- The body-side half of a toy robot's right upper arm; it links the shoulder to the elbow.
- Datum: shoulder axis, on the seam with the outer half. Heights are measured from the seam towards the body.
- The outer half has a 5.4 mm boss for a 2.6 mm tapping screw, 8 mm behind and 32 mm below the shoulder axis. It ends on the seam.
- Shoulder hub: a square peg, 17.6 mm at its end and widening by 0.55 degrees a side, ends at height 16. A 5.4 mm spigot runs on to the seam.
- A lamp plug, 3 × 2.8 mm, passes the hub's end 4.9 mm behind and 4.9 mm below the axis. Its leads go on past the front of the elbow.
- An armour rib lies at height 25. An arm pushed inward must bear on it almost at once.
- Elbow axis 61 mm below: a 10 mm journal, and a rubber ring of 2 mm cord to be squeezed against a face at height 16.14.
- The forearm swings 60 degrees forward from straight. Two opposite lugs on it, above and below the elbow when the arm is straight, 50 degrees long at radii 10.2 to 12.6, reach in to height 12.7 and must be stopped.
- Load: 30 N at the fist, 84 mm beyond the elbow; this half takes half of it.
- 50,000 a year.

The square peg carries the arm's torque, so I build a matching socket into the shell, with a 2 mm wall and its floor at 16 mm. The floor has a 6 mm hole for the spigot and a 3.9 mm square window for the lamp plug. A rim round the socket rises to 24.8 mm and meets the armour's rib after 0.2 mm.

The elbow knuckle is 32 mm wide and 14.5 mm high. That leaves 1.64 mm for the 2 mm ring, an 18 per cent squeeze. The journal turns in a tube that tapers from 10.5 to 10.2 mm.

Two curved slots of 110.5 degrees give the 50 degree lugs their 60 degrees of travel. At the end, 30 × 84 / 11.4 = 221 N is shared by four slots in the two halves: 55 N on 1.8 × 2.4 mm, or 13 MPa.

A notch at the seam, forward and below the elbow, lets the leads through as it bends. It is moulded in black ABS, with one screw well 32 mm below the shoulder, on the side that faces the body.

The part in build123d (millimetres):

```python
"""Right upper arm inner."""

import math
from bisect import bisect
from functools import cache
from itertools import accumulate
from build123d import *

SKIN_DRAFT, END_DRAFT, RELIEF_DRAFT = 1.5, 0.8, 0.6  # every shell leans in from its seam
BOSS_D, PILOT_D, CLEAR_D = 5.4, 2.1, 2.9  # for 2.6 tapping screws
WELL_D, HEAD_ROOM, FLOOR, SPIGOT = 8.4, 5.4, 1.8, 1.0
ARM_X = 102
UPPER_ARM = 61
ELBOW_RANGE = 60


def tan(degrees):
    return math.tan(math.radians(degrees))


def polar(r, degrees, centre=(0, 0)):
    return centre[0] + r * math.cos(math.radians(degrees)), centre[1] + r * math.sin(math.radians(degrees))


def flipped(points):
    return [(-p[0], *p[1:]) for p in points]


def both(points):
    """A symmetric outline from its right half."""
    return [*points, *flipped([p for p in reversed(points) if p[0]])]


def moved(points, du, dv):
    return [(p[0] + du, p[1] + dv, *p[2:]) for p in points]


def rect(u0, u1, v0, v1, r=0):
    return [(u0, v0, r), (u1, v0, r), (u1, v1, r), (u0, v1, r)]


def outline(points, w=0.0, t=0.0):
    """A closed wire at height w through corners (u, v) or (u, v, radius), inset by t; radii shrink to fit."""
    at = [Vector(p[0], p[1], w) for p in points]
    hand = math.copysign(1, sum(a.cross(b).Z for a, b in zip(at, at[1:] + at[:1])))
    ways = [(b - a).normalized() for a, b in zip(at, at[1:] + at[:1])]
    halves = [math.acos(min(a.dot(b), 1)) / 2 for a, b in zip(ways[-1:] + ways, ways)]
    needs = [p[2] * math.tan(half) if p[2:] else 0 for p, half in zip(points, halves)]
    crowded = [(need + needs[k - 1]) / (at[k] - at[k - 1]).length for k, need in enumerate(needs)]
    corners = []
    for k, (p, half) in enumerate(zip(points, halves)):
        a, b, worst = ways[k - 1], ways[k], max(crowded[k], crowded[(k + 1) % len(at)])
        tip = at[k] + Vector(-(a + b).Y, (a + b).X) * (hand * t / (1 + a.dot(b)))
        if not needs[k]:
            corners.append([tip])
            continue
        r = max(p[2] * (0.94 / worst if worst > 1 + 1e-6 else 1) - t * hand * math.copysign(1, a.cross(b).Z), 0.2)
        corners.append([tip - a * r * math.tan(half), tip + (b - a).normalized() * r * (1 / math.cos(half) - 1), tip + b * r * math.tan(half)])
    edges = []
    for c, d in zip(corners, corners[1:] + corners[:1]):
        if len(c) > 1:
            edges.append(Edge.make_three_point_arc(*c))
        if (d[0] - c[-1]).length > 1e-5:
            edges.append(Edge.make_line(c[-1], d[0]))
    return Wire(edges)


def prism(points, w1, t=0.0, w0=0.0, draft=1.0, bevel=0.0, at=0.0):
    """An outline drawn up from w0 to w1, true to size at height at, with draft and a bevelled top edge."""
    levels = [(w0, 0), (w1 - bevel, 0), (w1, bevel)] if bevel else [(w0, 0), (w1, 0)]
    wires = [outline(points, w, t + more + (w - at) * tan(draft)) for w, more in levels]
    return Solid.make_loft(wires, ruled=True) if draft or bevel else Solid.extrude(Face(wires[0]), (0, 0, w1 - w0))


def pad(points, high, t=0.0, bevel=0.0, draft=1.0):
    """A block on the parting plane, as a form."""
    return prism(points, high - t, t, draft=draft, bevel=max(bevel - 0.6 * t, 0))


def cutter(points, w0=0.0, grow=0.0):
    """A window or trim that opens outward from w0, as the cavity forms it."""
    return prism(points, 95, -grow, w0, -RELIEF_DRAFT, at=w0)


def gap(points, high, grow=0.0):
    """A notch in the rim, as the core forms it."""
    return prism(points, high + grow, -grow, -1)


def raised(form, high, outlines, top, low=0.0):
    """Reliefs that stand on a form; their outlines hold at the height top."""
    return within(form(-high), [prism(points, top + 6, 0, low, RELIEF_DRAFT, at=top) for points in outlines])


def sunk(form, deep, outlines, low=0.0):
    """Grooves and recesses in a form; their outlines hold at the height low."""
    return outside(form(deep), [cutter(points, low - 1) for points in outlines])


def box(u0, u1, v0, v1, w0, w1):
    return Solid.make_box(u1 - u0, v1 - v0, w1 - w0, Plane((u0, v0, w0)))


def turned(profile, at=(0, 0)):
    """A profile of (radius, w) turned about the pull."""
    points = [(0, 0, profile[0][1]), *((r, 0, w) for r, w in profile if r), (0, 0, profile[-1][1])]
    return Pos(*at) * Solid.revolve(Face(Wire.make_polygon(points)), 360, Axis.Z)


def post(at, d, w0, w1, draft=0.0):
    """A round boss or hole, d across at w0, that widens upward by its draft."""
    return turned([(d / 2, w0), (d / 2 + (w1 - w0) * tan(draft), w1)], at)


def union(*solids):
    whole = (solids[0].fuse(*solids[1:]) if solids[1:] else solids[0]).solids()
    return Compound(whole) if whole[1:] else whole[0]


def within(form, tools):
    """What of the tools lies inside a form."""
    return list(form.intersect(union(*tools)).solids())


def outside(form, tools):
    """What of the tools lies outside a form."""
    return list(union(*tools).cut(form).solids())


def hung(form, tools):
    """Bosses and ribs, ended in the wall; form is the middle of that wall."""
    return within(form.fuse(box(-200, 200, -300, 500, -40, 0)), tools)


def section(v, u0, u1, high, n, slope, shear):
    """Half a superellipse on u0 to u1; n: 2 an ellipse, 5 nearly square. Its sides lean in by slope."""
    u, half = (u0 + u1) / 2, (u1 - u0) / 2
    lean, turns = min(slope * high, 0.6 * half), [k * math.pi / 200 for k in range(201)]
    rise = [math.sin(a) ** (2 / n) if 0 < k < 200 else 0 for k, a in enumerate(turns)]
    fine = [(u + (half - lean * r) * math.copysign(abs(math.cos(a)) ** (2 / n), math.cos(a)), v + shear * high * r, high * r) for a, r in zip(turns, rise)]
    run = [0, *accumulate(math.hypot((b[0] - a[0]) / half, (b[2] - a[2]) / high) for a, b in zip(fine, fine[1:]))]
    spots = [(bisect(run, s := run[-1] * k / 14) - 1, s) for k in range(1, 14)]
    points = [fine[0], *(tuple(p + (q - p) * (s - run[i]) / (run[i + 1] - run[i]) for p, q in zip(fine[i], fine[i + 1])) for i, s in spots), fine[-1]]
    ways = [Vector(-lean, way * shear * high, way * high) * (run[-1] / 14) for way in (1, -1)]
    return Edge.make_spline(points, ways, parameters=list(range(15)), scale=False)


def closing(row, depth, how):
    """Rows that close an end over depth, as a "dome" or as a barrel about "u" or "w"."""
    v, u0, u1, high, n = row
    u, out = (u0 + u1) / 2, []
    for f in (0.12, 0.2, 0.3, 0.4, 0.5, 0.6, 0.7, 0.8, 0.87, 0.93, 0.97, 0.99, 1):
        wide, tall = {"dome": (f, f), "u": (1, f), "w": (f, 1 - (1 - f) ** 4 * 1.1)}[how]
        out.append((v + depth * (1 - math.sqrt(1 - f * f)), u + (u0 - u) * wide, u + (u1 - u) * wide, high * tall, n))
    return out


def even(rows, count):
    """Rows at even steps, on curves that pass through the given ones without overshoot."""
    steps = [math.hypot(b[0] - a[0], max(abs(q - p) for p, q in zip(a[1:4], b[1:4]))) for a, b in zip(rows, rows[1:])]
    rates = [[(q - p) / h for p, q in zip(a, b)] for a, b, h in zip(rows, rows[1:], steps)]
    slopes = [rates[0], *([2 * p * q / (p + q) if p * q > 0 else 0 for p, q in zip(a, b)] for a, b in zip(rates, rates[1:])), rates[-1]]
    out = []
    for i in range(count):
        s, k = i * sum(steps) / (count - 1), 0
        while k < len(steps) - 1 and s > steps[k]:
            s, k = s - steps[k], k + 1
        f, h = s / steps[k], steps[k]
        out.append([(1 + 2 * f) * (1 - f) ** 2 * a + f * (1 - f) ** 2 * h * p + f * f * (3 - 2 * f) * b + f * f * (f - 1) * h * q for a, b, p, q in zip(rows[k], rows[k + 1], slopes[k], slopes[k + 1])])
    return out


@cache
def hull(rows, t=0.0, start="flat", end="flat", count=16):
    """A sculpted form through rows (v, u0, u1, height, n). An end is "flat", "open" or (depth, how) as for closing."""
    near = [(rows[max(k - 1, 0)], rows[min(k + 1, len(rows) - 1)]) for k in range(len(rows))]
    rows = [(r[0], *(r[i] + t * way * math.hypot(1, (b[i] - a[i]) / (b[0] - a[0])) for i, way in ((1, 1), (2, -1), (3, -1))), r[4]) for r, (a, b) in zip(rows, near)]
    for way, how in ((1, start), (-1, end)):
        first, *rest = rows[::way]
        first = (first[0] + way * (-abs(t) if how == "open" else t), *first[1:])
        rows = ((closing(first, way * (how[0] - t), how[1]) if isinstance(how, tuple) else [first]) + rest)[::way]
    rows = even(rows, count)
    near = [(rows[max(k - 1, 0)], rows[min(k + 1, count - 1)]) for k in range(count)]
    steep = [min(math.hypot(1, max(abs(b[1] - a[1]), abs(b[2] - a[2])) / (b[0] - a[0])), 4) for a, b in near]
    skin = Shell.make_loft([Wire([section(*r, tan(SKIN_DRAFT) * s, tan(END_DRAFT) * (1 - 2 * k / (count - 1)))]) for k, (r, s) in enumerate(zip(rows, steep))]).face()
    rims, arches = [[e for e in skin.edges() if ((e @ 0.5).Z < 1e-3) == low] for low in (True, False)]
    chords = [Edge.make_line(e @ 0, e @ 1) for e in arches]
    solid = Solid(Shell([skin, Face(Wire([*rims, *chords])), *(Face(Wire([e, c])) for e, c in zip(arches, chords))]))
    return solid.fix()


def depth_at(form, at):
    """How high a form stands over a point of its parting plane."""
    return max(p.Z for p, _ in form.find_intersection_points(Axis((*at[:2], -1), (0, 0, 1))))


def seat_of(site):
    return site[2] if site[2:] else 0


def bosses(sites, d=BOSS_D):
    return [post(s[:2], d, seat_of(s), 95, 0.55) for s in sites]


def pilots(sites, form, d=PILOT_D):
    return [turned([(d / 2 + 0.4, seat_of(s) - 0.1), (d / 2, seat_of(s) + 0.4), (d / 2 - deep * tan(0.55), seat_of(s) + deep)], s[:2])
            for s in sites for deep in [min(depth_at(form, s) - seat_of(s) - 2, 9 * d)]]


def wells(sites):
    return [post(s[:2], WELL_D, -seat_of(s) - SPIGOT, 95, 0.55) for s in sites]


def well_bores(sites):
    """The room for head and driver, the screw's clearance hole and the socket that centres the boss."""
    head, hole, socket = HEAD_ROOM / 2, CLEAR_D / 2, BOSS_D / 2 + 0.12
    return [Pos(0, 0, -seat_of(s)) * turned([(socket + 0.3, -SPIGOT - 0.1), (socket, -SPIGOT + 0.3), (socket, 0), (hole, 0), (hole, FLOOR), (head, FLOOR), (head + 130 * tan(0.55), 130)], s[:2]) for s in sites]


ARM_WALL = 2
UPPER_ARM_ROWS = ((-41, -22, 22, 21.5, 3.2), (-28, -23, 23, 22, 3.2), (-14, -24, 24, 22.5, 3.4), (24, -24, 24, 22.5, 3.4))
KNUCKLE_R, KNUCKLE_HIGH, ELBOW = 16, 14.5, (0, -UPPER_ARM)
UPPER_ARM_SCREWS, SHOULDER_SCREW = [(8, -32)], [(0, 0)]
SQUARE, SOCKET_W, WIRE_HOLE = 18, 16, (4.9, -4.9)  # the hub's square and its socket
WIRE_WINDOW = rect(-1.8, 1.8, -1.8, 1.8, 0.6)  # the rifle lamp's finished lead goes through arm and hub with its JST SH plug, 3 x 2.8
SHOULDER_CAP, CAP_SEAT = both([(6, -28, 5), (13.5, -12, 8), (11, 6, 9)]), 23.4
JOURNAL_D = 10
STOPS_AT, STOP_R, STOP_SPAN = (90, 270), (10.2, 12.6), 25  # the forearm's two curved lugs on each side of the elbow: angles, radii, half their span
ARMOUR_RIB = (75.6, 77)  # the faces of the rib that holds the armour on the hub's square, from the robot's middle; the seam lies at ARM_X from there
SOCKET_RIM = ARM_X - ARMOUR_RIB[1] - 0.2  # an arm that is pushed in bears with this rim on the rib, and the armour on the chest, so that the hub is not pushed off its stops in the chest


def upper_arm_hull(t):
    return hull(UPPER_ARM_ROWS, t, "flat", (24, "w"), 18)


@cache
def upper_arm_form(t):
    knuckle = [(-KNUCKLE_R, -34), (-KNUCKLE_R, -UPPER_ARM - KNUCKLE_R, KNUCKLE_R), (KNUCKLE_R, -UPPER_ARM - KNUCKLE_R, KNUCKLE_R), (KNUCKLE_R, -34)]
    return union(upper_arm_hull(t), pad(knuckle, KNUCKLE_HIGH, t))


def upper_arm_gaps(grow=0.0):
    return [gap([polar(r, a, ELBOW) for r, a in ((10, 196), (22, 196), (24, 240), (22, 284), (10, 284))], 2.4, grow)]


def socket_form(t):
    half = SQUARE / 2 - 0.08
    return prism(rect(-half, half, -half, half, 2.4), 95, -t, SOCKET_W - t, -0.55, at=SOCKET_W)


@cache
def upper_arm_half(outer):
    low, (r0, r1) = KNUCKLE_HIGH - ARM_WALL - 0.1, STOP_R
    with BuildPart() as arm:
        add(upper_arm_form(0))
        add(sunk(upper_arm_hull, 0.6, [rect(-30, 30, v, v + 1) for v in (-24, -37)]), mode=Mode.SUBTRACT)
        if outer:
            add(raised(upper_arm_hull, 0.7, [rect(-30, 30, -19.5, -11)], 23))  # strap
            add(prism(SHOULDER_CAP, CAP_SEAT, 1, 18, bevel=0.3))
        else:
            rim = SQUARE / 2 + ARM_WALL
            add(prism(rect(-rim, rim, -rim, rim, 4.5), SOCKET_RIM, 0, SOCKET_W, bevel=0.5, at=SOCKET_RIM))
        add(upper_arm_form(ARM_WALL), mode=Mode.SUBTRACT)
        if outer:
            add(hung(upper_arm_form(ARM_WALL / 2), bosses(UPPER_ARM_SCREWS) + wells(SHOULDER_SCREW)))
            add(pilots(UPPER_ARM_SCREWS, upper_arm_hull(0)) + well_bores(SHOULDER_SCREW), mode=Mode.SUBTRACT)
        else:
            add(hung(upper_arm_form(ARM_WALL / 2), wells(UPPER_ARM_SCREWS) + [socket_form(ARM_WALL)]))
            add(well_bores(UPPER_ARM_SCREWS) + [socket_form(0), post((0, 0), BOSS_D + 0.6, 10, 18), prism(moved(WIRE_WINDOW, *WIRE_HOLE), 18, -0.15, 10, 0)], mode=Mode.SUBTRACT)
        add(post(ELBOW, JOURNAL_D + 3.6, 0, KNUCKLE_HIGH - 1, 0.55))  # the elbow's bearing; it takes the squeeze of the rings
        add(post(ELBOW, JOURNAL_D + 0.52, -0.1, KNUCKLE_HIGH + 0.1, -0.55), mode=Mode.SUBTRACT)
        slot = Solid.revolve(Plane.XZ * Face(outline(rect(r0 - 0.3, r1 + 0.3, low, low + 3))), ELBOW_RANGE + 2 * STOP_SPAN + 0.5, Axis.Z)
        add([Pos(*ELBOW) * Rot(0, 0, a - STOP_SPAN - ELBOW_RANGE - 0.25) * slot for a in STOPS_AT], mode=Mode.SUBTRACT)  # their ends stop the elbow
        add(upper_arm_gaps(), mode=Mode.SUBTRACT)
    return arm.part


result = upper_arm_half(False)
```
